- Task: connect one end of an 18650 cell to a circuit board and press on it with about 5 N.
- Datum: the board's top face at the contact's back, z up, y toward the cell.
- Cell axis at z = 16.7. With a 65 mm cell the end face stands at y = 3.9. Cells from 64.5 to 66.8 mm long must fit, and a contact stands at each end.
- Ribs of the housing support the back from behind at x = ±2.5, above z = 13.4.
- Other ribs leave 10.8 mm of width. They stop the rim of the cell's can, at y = 3.4 at its flat end and at y = 3.9 at its button end. The button is 6.6 mm across. The ceiling is at z = 26.7.
- The board is 1.2 mm thick with two 1 mm holes, 2.6 mm apart. The joint is soldered, with 0.6 mm of lead below the board.
- The cell drops in from above or is led in by the closing housing.
- Dry indoor air. 20,000 a year.

Less than 4 mm lies between board joint and cell, too short for a straight leaf of useful travel. Folding the strip over the top gives a hairpin: the back rises from the board, and the leaf hangs down in front of it with its crest at the cell's axis.

The strip is spring steel, 0.3 mm thick and 8 mm wide. These sizes are those of the loaded spring. The free leaf stands 0.65 mm further forward, which at about 7.9 N/mm gives the 5 N. The force acts 8.4 mm below the top of the fold, so the stress is 5 x 8.4 / (8 x 0.3² / 6) = 350 MPa. The longest cell is 1.8 mm longer, and the stops let its flat end go back only 0.5 mm, so the leaf at the button gives 1.3 mm more. That bends it 1.95 mm in all: 15.4 N and 15.4 x 8.4 / 0.12 = 1,080 MPa. Hardened strip yields at about 1,300 MPa, so the leaf springs back.

The leaf leans 12.7°, and the fold is a single bend with no flat at the top. The 1.3 mm tilts the leaf by about 12.6°, so the crest just stays the point of contact. A leaf with a 5° lean, bends of 1.2 mm inner radius and a 0.4 mm flat at the top would tilt past its lean and bear on the button's upper edge, 5.5 mm below the top of the fold. There it would be bent back 1.45 mm at about 22 N/mm, which makes 32 N and 32 x 5.5 / 0.12 = 1,470 MPa, and it would take a set.

The bends have a 0.9 mm inner radius, three times the thickness. The tip turns back so that the cell slides past it.

At the foot the strip narrows to 4.4 mm and ends in two 1 mm tails, whose corners bite in the holes until soldered. The blank comes from a progressive die and is nickel plated for a clean contact.

The part in FreeCAD (millimetres):

```python
"""Cell contact. Its back stands on z = 0; the leaf folds over toward +y and hangs down in front of it."""

import math
import FreeCAD as App
import Part
from FreeCAD import Vector

CLIPPED = 0.6                                # length of the tails below the board
POWER_T = 1.2
POWER_Z = 2.4
POWER_TOP = POWER_Z + POWER_T
CELL_Z = 20.3
LEAF_T, LEAF_W, LEAF_R, LEAF_SLANT, LEAF_TIP = 0.3, 8, 0.9, 7.5, 2.4
LEAF_LEAN, LEAF_FLARE = 12.7, 30             # the longest cell tilts the leaf almost upright
NECK_W, NECK_H, TAIL_X, TAIL_W = 4.4, 4, 1.3, 1  # the tails' corners bite into holes of their own width
BOTH = (-1, 1)


LEAF_MID = LEAF_R + LEAF_T / 2
LEAF_BACK = CELL_Z - POWER_TOP + LEAF_SLANT * math.cos(math.radians(LEAF_LEAN))  # the crest meets the middle of the cell's end
LEAF_BENDS = ((180 - LEAF_LEAN, LEAF_SLANT), (LEAF_FLARE, LEAF_TIP))  # each with the straight run after it


def direction(angle):
    """A unit vector in the YZ plane, at an angle from +y toward +z."""
    a = math.radians(angle)
    return Vector(0, math.cos(a), math.sin(a))


def leaf_side(radius):
    """One side of the leaf's profile, bent at this radius: its edges, first point and last point."""
    centre = Vector(-LEAF_W / 2, LEAF_MID, LEAF_BACK)
    angle = 180                              # from the bend's centre to the leaf
    end = centre + direction(angle) * radius
    start = Vector(end.x, end.y, NECK_H)
    edges = [Part.LineSegment(start, end).toShape()]
    for turn, run in LEAF_BENDS:
        middle = centre + direction(angle - turn / 2) * radius
        angle -= turn
        bend_end = centre + direction(angle) * radius
        edges.append(Part.Arc(end, middle, bend_end).toShape())
        step = direction(angle - 90) * run
        end = bend_end + step
        edges.append(Part.LineSegment(bend_end, end).toShape())
        centre = centre + step
    return edges, start, end


outer, outer_foot, outer_tip = leaf_side(LEAF_MID + LEAF_T / 2)
inner, inner_foot, inner_tip = leaf_side(LEAF_MID - LEAF_T / 2)
tip = Part.LineSegment(outer_tip, inner_tip).toShape()
foot = Part.LineSegment(inner_foot, outer_foot).toShape()
profile = Part.Wire(outer + [tip] + inner[::-1] + [foot])
leaf = Part.Face(profile).extrude(Vector(LEAF_W, 0, 0))

neck = Part.makeBox(NECK_W, LEAF_T, NECK_H, Vector(-NECK_W / 2, -LEAF_T / 2, 0))
tail_h = POWER_T + CLIPPED
tails = [Part.makeBox(TAIL_W, LEAF_T, tail_h, Vector(s * TAIL_X - TAIL_W / 2, -LEAF_T / 2, -tail_h)) for s in BOTH]

result = leaf.multiFuse([neck] + tails).removeSplitter()
Part.show(result)
```
